A robot's torso rides up and down a mast on two upright side plates, each on its own rail. Left alone, one plate could creep up while the other sinks. This part ties their front edges together. It also carries the moving end of an energy chain, and a cable clip above it.

Datum: the centre line, at the height of the lowest threads; left is the robot's own left.
- Plate edges: 8 mm wide, centred 59 mm to each side, with M3 threads at 0, 145, 290 and 435 mm.
- Chain end, behind the part's plane: two M3 at 78 and 94 mm to the left, 40 mm up.
- Clip, also behind: two M3 at 68 and 104 mm to the left, 390 mm up.
- A sleeve's wall lies 9 mm in front of the edges, and its sides 117 mm from the centre. Its upright corners are rounded, with a radius of 27 mm inside.

Load: one arm held out sideways with 2 kg gives 24 N m of roll, about 200 N up one edge and down the other. Make 50 a year, as light as is sensible.

Shear in one plane is work for a thin sheet, so this is a flat laser-cut blank of 1.5 mm 5052 with no bends. It is 126 mm wide, to the plates' outer faces, and 465 mm high. Eight M3 screws hold it, and with button heads it stays well inside the 9 mm to the sleeve.

Five 70 mm round windows take out about 78 g. A cut down the middle still leaves 115 mm of sheet, or 172 mm², so 200 N makes an average shear of only 1.2 MPa. Round windows leave no sharp corners in the webs between them.

On the left two ears reach out to 107 mm, one for the chain's end and one for the clip. They widen toward the panel, so the pull of the moving leads is spread into it. They cost nothing extra, as they are cut with the outline.

The sleeve's rounded corner sets the ears' length. Its centre lies 90 mm out and 18 mm behind the plates' edges. Ears of 108 mm would have their outer front edges 26.5 mm from it, so only 0.5 mm would be left to the 27 mm radius. Play in the screw holes and a sleeve folded 0.5 mm too shallow can use that up. So both ears end at 107 mm. That leaves 1.1 mm at the ears, 0.8 mm at the head of the clip's outer screw, and 1.3 mm of sheet outside that screw's hole.

The part in CadQuery (millimetres):

```python
"""Shear panel. Its two ears carry the energy chain's moving end and the clip above it.
x points to the robot's left, -y to its front and z up. The lowest threads are at z = 350, and the plates' front edges at y = -50."""

import cadquery as cq

MAST_W = 80
RAIL_H = 16
RAIL_X = MAST_W / 2 - 1
PLATE_X = RAIL_X + RAIL_H
PLATE_T = 8
PLATE_Y = (-50, 22)
SHEAR_T, SHEAR_Z, SHEAR_SCREWS = 1.5, (335, 800), (350, 495, 640, 785)
CLIP_PITCH = 36
CARRIAGE_CLIP_Z = 740
CHAIN_X = 86
CHAIN_PITCH = 16
CHAIN_MOVING_Z = 390
CLEAR = {2: 2.4, 2.5: 2.9, 3: 3.4, 4: 4.5, 5: 5.5, 6: 6.6}

PLATE_MID = PLATE_X + PLATE_T / 2

shear_screws = [(s * PLATE_MID, z) for s in (-1, 1) for z in SHEAR_SCREWS]
chain_screws = [(CHAIN_X + k * CHAIN_PITCH / 2, CHAIN_MOVING_Z) for k in (-1, 1)]
clip_screws = [(CHAIN_X + k * CLIP_PITCH / 2, CARRIAGE_CLIP_Z) for k in (-1, 1)]

w, reach, (z0, z1) = PLATE_X + PLATE_T, CHAIN_X + CLIP_PITCH / 2 + 3, SHEAR_Z  # the ears end 1.1 short of the sleeve's rounded corner
ears = [corner for z in (CHAIN_MOVING_Z, CARRIAGE_CLIP_Z) for corner in ((w, z - 28), (reach, z - 15), (reach, z + 15), (w, z + 28))]
panel = (
    cq.Workplane("XZ", origin=(0, PLATE_Y[0], 0))
    .polyline([(-w, z0), (w, z0), *ears, (w, z1), (-w, z1)])
    .close()
    .extrude(SHEAR_T)
    .edges("|Y").edges("not >X").fillet(5)
    .edges("|Y").edges(">X").fillet(4)
    .faces("<Y").workplane(origin=(0, 0, 0))
    .pushPoints([(0, z) for z in range(z0 + 52, z1 - 40, 90)])
    .hole(70)
    .faces("<Y").workplane(origin=(0, 0, 0))
    .pushPoints(shear_screws + chain_screws + clip_screws)
    .hole(CLEAR[3])
)

result = panel
```
